One finger pressing down must release a centrifuge lid, while pulling on the lid must not. Taking the pivot axis as datum (forward and up positive, mm), the piece turns with a 2.5 pin that has a 2.7 knurl in its middle, in a case notch 15 wide that narrows to 7.4 below the pivot and has a sill 1.35 below the axis, out to the front wall 8.7 ahead. The lid's staple bar has its top edge 8.15 up and its front face 1.0 ahead, with a window 7.8 wide and 4.5 high above it; a coil spring, 5.4 outside and 0.5 wire, pushes forward with about 4.6 N at 10.85 below the axis, and the case's front wall there is 6.6 ahead. The finger presses about 14 ahead, below the lid's skirt, which ends 5.65 up, with 10 N at most. Yearly need: 3,000.

A bell crank turns the downward press into a forward swing of the hook. The hook is 5 mm wide and reaches from 1.2 mm ahead of the pivot to 0.6 mm behind it. The staple therefore pulls almost straight through the axis and has no useful lever to open the latch.

The tab swings 16.3 degrees before it lands on the sill. That moves the hook 8.15 x sin 16.3 = 2.3 mm, against 1.6 mm of overlap. At rest the spring asks 4.6 x 10.85 / 14 = 3.6 N at the finger, before friction and further compression.

Acetal slides well on the staple and flexes without cracking. The piece is moulded with its parting on the middle plane and its gate at the tab's end. Blade and tab are 2.5 mm thick, the tail is 7 mm wide, and a tapered peg holds the spring. The 2.6 mm bore grips the pin's knurl.

The part in build123d (millimetres):

```python
"""Latch, drawn where it sits in the centrifuge: x forward, z up, with the brief's pivot axis at x = 70, z = 55.35."""

from math import radians, tan
from build123d import *

WALL = 2.5
DRAFT = 0.6
SLOPE = tan(radians(DRAFT))
SEAM = 22.5
BODY = 158.6
LEDGE = 59
PIN_D = 2.5
PIN_PLAY = 0.2
KNURL_HOLE = 2.6
LATCH_W, LATCH_T, LATCH_X, LATCH_TOP, TAB_END = 14, 2.5, 71.2, 66.8, 86
NOTCH_Z = 54
HOOK_W, HOOK_L, HOOK_Z, RAMP, LAND = 5, 1.8, 63.5, 28, 0.3  # over the pivot, so that a pull on the lid can't open it
TAIL_W = 7
PIVOT_X = 70
PIVOT_Z = NOTCH_Z + (PIN_D + PIN_PLAY) / 2
EYE_R = 2.6
SPRING_Z = 44.5
SPRING_D = 5.4
SPRING_WIRE = 0.5
UP = (Align.CENTER, Align.CENTER, Align.MIN)


def corner(shape, x, y):
    """The vertex of a sketch that lies nearest to x, y."""
    return shape.vertices().sort_by_distance((x, y, 0))[0]


face, under, tip = LATCH_X + LATCH_T, LEDGE - LATCH_T, LATCH_X - HOOK_L
head, step, foot = face + 0.4, LATCH_TOP - 2.5, SPRING_Z - 3.5
toe = BODY / 2 - WALL - (foot + LATCH_T - SEAM) * SLOPE  # at rest it bears on the front wall
with BuildPart() as latch:
    with BuildSketch(Plane.XZ) as side:  # tab and blade
        Polygon((LATCH_X, under), (TAB_END, under), (TAB_END, LEDGE), (face, LEDGE), (face, step), (head, step), (head, LATCH_TOP), (LATCH_X, LATCH_TOP), align=None)
        fillet([corner(side, TAB_END, under), corner(side, TAB_END, LEDGE), corner(side, face, LEDGE)], 0.6)
        fillet(corner(side, head, LATCH_TOP), 1.2)
    extrude(amount=LATCH_W / 2, both=True, taper=DRAFT)
    with BuildSketch(Plane.XZ):  # tail and eye
        Polygon((LATCH_X, foot), (toe, foot), (toe, foot + LATCH_T), (face, foot + LATCH_T), (face, under + 1), (LATCH_X, under + 1), align=None)
        with Locations((PIVOT_X, PIVOT_Z)):
            Circle(EYE_R)
    extrude(amount=TAIL_W / 2, both=True, taper=DRAFT)
    with BuildSketch(Plane.XZ):  # hook
        Polygon((LATCH_X + 1, HOOK_Z), (LATCH_X + 1, LATCH_TOP), (tip + (LATCH_TOP - HOOK_Z - LAND) * tan(radians(RAMP)), LATCH_TOP), (tip, HOOK_Z + LAND), (tip, HOOK_Z), align=None)
    extrude(amount=HOOK_W / 2, both=True, taper=DRAFT)
    with Locations(Location((LATCH_X + 0.5, 0, SPRING_Z), (0, -90, 0))):  # peg in the spring
        Cone(SPRING_D / 2 - SPRING_WIRE - 0.1, 1.2, 3.2, align=UP)
    with Locations(Location((PIVOT_X, 0, PIVOT_Z), (90, 0, 0))):
        Cylinder(KNURL_HOLE / 2, LATCH_W, mode=Mode.SUBTRACT)

result = latch.part
```
